This part carries the rear wheel's spindle on a tracked tractor and moves along a suspension beam to tighten the track. Take the spindle's axis as datum. The beam is a box 127 mm high, centred on that axis, and the part bears on its outer face. The spindle is 50 mm in diameter. The wheel's middle plane lies 89.6 mm out from that face, and the hub's end turns 24.6 mm from it. The tensioning screw acts forward of the axis on a 25.4 mm square block, which sits on top of the beam's level with its front face 91 mm ahead; this part must hold the block. Track pull on the spindle reaches 12 kN forwards. The setting must not creep in mud, salt and frost. 300 are needed a year.

The track pulls well outside the beam, so the plate is twisted as well as pulled. From the wheel's plane to the middle of a 15.88 mm plate is 81.7 mm, and 12 kN there makes 0.98 kNm. Half goes to each side of the spindle. Through the 50.3 mm hole the section is 136 mm high, and the stress is about 86 MPa in S355.

I clamp the plate with four M12 bolts that pass above and below the beam, so the beam needs no slots. Their 13 mm holes stand 55 mm before and behind the axis, 70 mm below it and 76.2 mm above.

The plate reaches 97 mm forward, which gives the screw's block a full face to be welded to. It is 172 × 186 mm with 12 mm corners, laser-cut in one pass. Its outer face stays 8.7 mm clear of the hub.

The model, in CadQuery:

```python
"""Slide plate."""

import cadquery as cq

THICK = 15.88
BEAM_H = 127
SHAFT_D = 50
SHAFT_HOLE = SHAFT_D + 0.3  # for a spindle that is welded in
SLIDE_BOLTS = [(x, z) for x in (-55, 55) for z in (-BEAM_H / 2 - 6.5, BEAM_H / 2 + 12.7)]
X_PUSH = 91

x0, y0 = -75, SLIDE_BOLTS[0][1] - 20
x1, y1 = X_PUSH + 6, SLIDE_BOLTS[1][1] + 20

result = (
    cq.Workplane("XY", origin=(x0, y0, 0))
    .box(x1 - x0, y1 - y0, THICK, centered=False)
    .edges("|Z")
    .fillet(12)
    .faces(">Z")
    .workplane(origin=(0, 0, 0))
    .hole(SHAFT_HOLE)
    .pushPoints(SLIDE_BOLTS)
    .hole(13)
)
```
